- Closes the small box that holds a gimbal motor's circuit board, and keeps the board from rattling.
- Datum: the box's rim, a rectangle 33 x 25.4 mm.
- The opening inside the rim is 30.6 x 23 mm. The board is 30 mm wide and rests on ledges along its two short edges, at x ±15. Its outer face lies 10.5 mm below the rim, and the outer 1.2 mm along those edges is free of parts.
- At mid-length the box has a post 5.4 mm across on each side, at x ±18, drilled for 2.2 mm self-tapping screws.
- Load is only vibration, a 3 g landing on a light board, and handling.
- Outdoors, dry; removed for service.
- Two per drone, 400 a year.

Two jobs in one piece: a flat cover, and something that reaches 10.5 mm down to the board. Printed in nylon powder, the fingers grow out of the plate without a mould, and the material does not short anything that it touches.

The plate matches the rim at 33 x 25.4 mm and is 1.2 mm thick. Rounded ears at mid-length follow the posts and have 2.4 mm holes for the screws.

Each finger is 0.8 mm thick, from x ±14.2 to ±15. A finger of 1.2 mm, the width of the bare margin, would clear the components only while board and lid are centred. The board can shift 0.3 mm in the opening and the lid 0.1 mm on its screws, which would put such a finger up to 0.4 mm past the margin, so that much is left off its inside.

Each finger is 10 mm wide, which keeps it stiff, and stands at mid-length in line with the screws. It is 10 mm long and stops 0.5 mm short of the board. A finger of the full 10.5 mm would have nothing in hand for print errors of 0.2 mm or so in both lid and box: a short one lets the board rattle, a long one holds the lid off the rim. With those errors the gap at the tip is 0.1 to 0.9 mm. A dab of neutral silicone on each tip fills it, holds the board on its ledges and peels off for service, and the board needs no screws of its own.

CAD program (OpenSCAD, mm):

```openscad
// Driver lid.
//
// The origin is on the motor's axis, at its mounting face. The box's rim is the plane y = 39,
// the fingers point to -y, and the 25.4 mm side runs along z from 0.

$fn = 96;

eps = 0.01;
SIDES = [1, -1];
DRUM_H = 26;
BOX_W = 33;
BOX_L = DRUM_H - 0.6;
BOX_TOP = 39;
BOX_WALL = 1.2;
BOX_EAR_X = 18;
DRIVER = [30, BOX_L - 3, 1];
DRIVER_Y = 27.5;
FINGER_T = 0.8;  // the board's bare margin of 1.2, less 0.4 for the play of board and lid
TIP_GAP = 0.5;  // filled with a dab of neutral silicone

module outline() {
    difference() {
        union() {
            square([BOX_W, BOX_L], center = true);
            hull()
                for (s = SIDES) translate([s * BOX_EAR_X, 0]) circle(d = 5.4);
        }
        for (s = SIDES) translate([s * BOX_EAR_X, 0]) circle(1.2);
    }
}

module finger() {
    tip_y = DRIVER_Y + DRIVER[2] + TIP_GAP;
    translate([DRIVER[0] / 2 - FINGER_T, tip_y, BOX_L / 2 - 5])
        cube([FINGER_T, BOX_TOP - tip_y + eps, 10]);
}

module lid() {
    translate([0, BOX_TOP + BOX_WALL, BOX_L / 2])
        rotate([90, 0, 0])
            linear_extrude(BOX_WALL) outline();

    // two fingers reach down toward the board, over its ledges
    finger();
    mirror([1, 0, 0]) finger();
}

lid();
```
